The door of a wafer rinser-dryer hangs between two blocks on a steel front plate, and this is the upper one, which holds a fixed 6 mm hinge pin, 30 mm long, whose lower 12 mm enter a 6.1 mm hole in the door. Taking the hinge axis and the upper end of the door's knuckle as datum, a 1.6 mm washer lies on the knuckle, the plate's face is 11 mm behind the axis, and its two M5 threads are 10.5 mm to the right, 12 and 43 mm up; the door's face is 10 mm in front, its notch ends 23 mm to the right with a 5 mm corner radius, and the surrounding panel's opening ends 13 mm to the left and 56 mm up, with a 13 mm corner radius. The door rests on the lower block, opens 108° and pulls the pin sideways with 17 N, in damp air without lubricant; yearly need is 300.

Only 17 N acts here, since the door's weight stands on the lower hinge, so a block of polypropylene is enough, and damp does not harm it. It is milled, 31 × 51 × 21 mm, which puts its face flush with the door's.

The pin's seat is reamed to 5.9, so the 6 mm pin is held by 0.1 of interference and turns in the door instead. It is 16 deep: with the pull 8 below the block, the peak pressure is about 1.2 MPa. The block ends 2 above the knuckle, so the washer has 0.4 of play and keeps the door from lifting.

The 1 mm chamfer round the face is needed for the swing. The door's notch edge passes 23 from the axis; a sharp corner would reach 23.3, the chamfered one 22.8. The outer corner has a radius of 10, which keeps an even gap to the panel. Two M5 screws sit in counterbores 6 deep, below the face.

CAD program (CadQuery, mm):

```python
"""Upper hinge block."""

import cadquery as cq

CLEAR = {3: 3.4, 4: 4.5, 5: 5.5, 6: 6.6, 8: 9}
DOOR_T = 20
DOOR_R = 5
BREAK = 1
HINGE_Z = -DOOR_T / 2
BLOCK_W, BLOCK_H, BLOCK_T, BLOCK_GAP, BLOCK_SINK_D, BLOCK_SINK = 31, 51, 21, 2, 10, 6
BLOCK_SCREW_X, BLOCK_SCREW_PITCH = 10.5, 31
PIN_SEAT = 5.9
PIN_IN_BLOCK = 16

BLOCK_SCREWS = [(BLOCK_SCREW_X, s * BLOCK_SCREW_PITCH / 2) for s in (-1, 1)]


def hinge_block():
    """Origin in the face at mid-height, 10 in front of the hinge's axis and 27.5 above the door's knuckle; y points up, z to the front."""
    return (
        cq.Workplane("XY")
        .moveTo((BLOCK_W - DOOR_T) / 2, 0)
        .rect(BLOCK_W, BLOCK_H)
        .extrude(-BLOCK_T)
        .edges("|Z and <X and >Y")
        .fillet(DOOR_T / 2)
        .edges("|Z and >X and <Y")
        .fillet(DOOR_R - BLOCK_GAP)
        .faces(">Z")
        .edges()
        .chamfer(BREAK)
        # Counterbored clearance holes.
        .faces(">Z")
        .workplane(origin=(0, 0, 0))
        .pushPoints(BLOCK_SCREWS)
        .cboreHole(CLEAR[5], BLOCK_SINK_D, BLOCK_SINK)
    )


pin_seat = (
    cq.Workplane("XZ", origin=(0, -BLOCK_H / 2, HINGE_Z))
    .circle(PIN_SEAT / 2)
    .extrude(-PIN_IN_BLOCK)
)

result = hinge_block().cut(pin_seat)
```
